- Job: carry a robot's cast base on top of a welded pedestal.
- Datum: plate centre, angles from the x axis.
- Base above: flat sole, 860 mm outside. Eight M24 bolts at 390 mm radius, at 10, 50, 130, 170, 190, 230, 310 and 350°. Two 20 mm dowels at the same radius, at 70 and 110°.
- The bolts enter from above, and one fitter must be able to tighten them with nothing held below.
- Tube below: 690 mm outside, 10 mm wall, welded on.
- The sole needs a flat seat after welding.
- Load: 25 kN m of overturning, 33 kN m of twist.
- Quantity: 300 a year.

Welding pulls a plate out of flat, so the seat has to be machined afterwards. The ring is plasma-cut from 30 mm S235 and welded to the tube. Then an 870 mm circle is faced 2 mm deep, which leaves 28 mm and gives the 860 mm sole 5 mm of room all round.

Threads and dowel holes go right through these 28 mm. That is 1.2 diameters of thread for an M24 bolt, so no nuts are needed below.

In the weaker direction the worst bolt pulls with about 20 kN, 45 mm outside the tube. On a strip 90 mm wide this bends the plate to about 77 MPa. The bolt circle also leaves 33 mm between thread and tube for the outer weld.

The bore is 560 mm and the outside 1,040 mm, with 1 mm chamfers on both outer edges.

CAD program (FreeCAD, mm):

```python
"""Top plate."""

import FreeCAD as App
import Part
from FreeCAD import Vector
from math import cos, radians, sin

STOCK = 3  # the facing cut reaches 1 mm more than this above the seat


def polar(r, angle):
    return r * cos(radians(angle)), r * sin(radians(angle))


TOP_D, TOP_PLATE, TOP_T = 1040, 30, 28  # the robot's seat is faced after welding
PEDESTAL_BORE = 560
PLATE_EDGE = 1  # chamfer on both outer edges
TOP_LAND = 870
EARS = (30, 150, 210, 330)
FOOT_POINTS = [polar(390, ear + side) for ear in EARS for side in (-20, 20)]
FOOT_DOWEL_POINTS = [polar(390, 70), polar(390, 110)]
TOP_TAPS = (24, FOOT_POINTS)
TOP_DOWELS = (20, FOOT_DOWEL_POINTS)


def drill(*patterns):
    """Cutters for through holes, given as (diameter, points)."""
    return [Part.makeCylinder(d / 2, TOP_PLATE, Vector(x, y, -1)) for d, points in patterns for x, y in points]


plate = Part.makeCylinder(TOP_D / 2, TOP_PLATE)
plate = plate.cut(Part.makeCylinder(PEDESTAL_BORE / 2, TOP_PLATE + 2, Vector(0, 0, -1)))
outer_edges = [e for e in plate.Edges if isinstance(e.Curve, Part.Circle) and e.Curve.Radius > TOP_D / 2 - 1]
plate = plate.makeChamfer(PLATE_EDGE, outer_edges)
plate = plate.cut(Part.makeCylinder(TOP_LAND / 2, STOCK + 1, Vector(0, 0, TOP_T)))
plate = plate.cut(drill(TOP_TAPS, TOP_DOWELS))

result = plate
Part.show(result)
```
